- Three motor leads, 2.5 mm² each and side by side, pass through a hole in an aluminium frame. Its edges must not chafe them.
- Hole: 25 x 12 with round ends. The outside of the wall is flat, the inside is a bore of 164, so the wall is 5.5 thick in the middle and 6.5 at the ends of the long side.
- Room inside the frame: 8 from the outer face, then a circuit board begins.
- Outside, a rubber gasket 2 thick lies on the frame round the hole. Near each end of the hole it has a corner rounded to 4.3, whose centre lies 17 from the middle of the hole lengthwise and 4 to one side.
- The part is pushed in from outside and must stay while the leads are drawn through.
- About 106 °C, vibration; sealing is done elsewhere.
- 12,000 a year.

The leads need a soft lining that can be pushed in by hand and bears 106 °C for years. Silicone does both, and a simple compression mould makes it.

The sleeve is 25.2 x 12.2, so it sits slightly tight in the hole. Its opening is 23 x 10, wide enough for three leads in a row. A brim, 26.2 x 14.6 and 1 thick, stops it on the outside. It laps the frame by 1.3 along the sides but only by 0.6 at the ends: with 1.3 there too it would be 27.6 long and run 0.4 into the gasket near both ends. At 26.2 it clears the gasket by 0.2. Once squeezed, the gasket may bulge against the brim's edge, which harms neither, but it doesn't lie on the brim.

At the inner end a barb stands out to 25.9 x 12.9. It begins 6.6 below the brim, just past the thickest part of the wall, and snaps out behind it. A 0.7 chamfer lets it fold in on the way through. The whole reaches 7.6 inward and so stays short of the circuit board.

The model, in build123d:

```python
"""Lead grommet."""

from build123d import *

WINDOW_W = 12
WINDOW_L = 25
GROMMET_WALL, GROMMET_L, GROMMET_BARB = 1, 7.6, 0.45

with BuildPart() as grommet:
    with BuildSketch():
        SlotOverall(WINDOW_L + 0.2, WINDOW_W + 0.2, rotation=90)
    extrude(amount=-GROMMET_L)
    with BuildSketch(Plane.XY.offset(-GROMMET_L)):
        SlotOverall(WINDOW_L + 2 * GROMMET_BARB, WINDOW_W + 2 * GROMMET_BARB, rotation=90)
    extrude(amount=GROMMET_WALL)
    chamfer(grommet.faces().sort_by(Axis.Z)[0].edges(), 0.7)
    with BuildSketch():
        SlotOverall(WINDOW_L + 1.2, WINDOW_W + 2.6, rotation=90)  # laps less at the ends, to clear the gasket
    extrude(amount=GROMMET_WALL)
    with BuildSketch():
        SlotOverall(WINDOW_L - 2 * GROMMET_WALL, WINDOW_W - 2 * GROMMET_WALL, rotation=90)
    extrude(amount=GROMMET_L, both=True, mode=Mode.SUBTRACT)

result = grommet.part
```
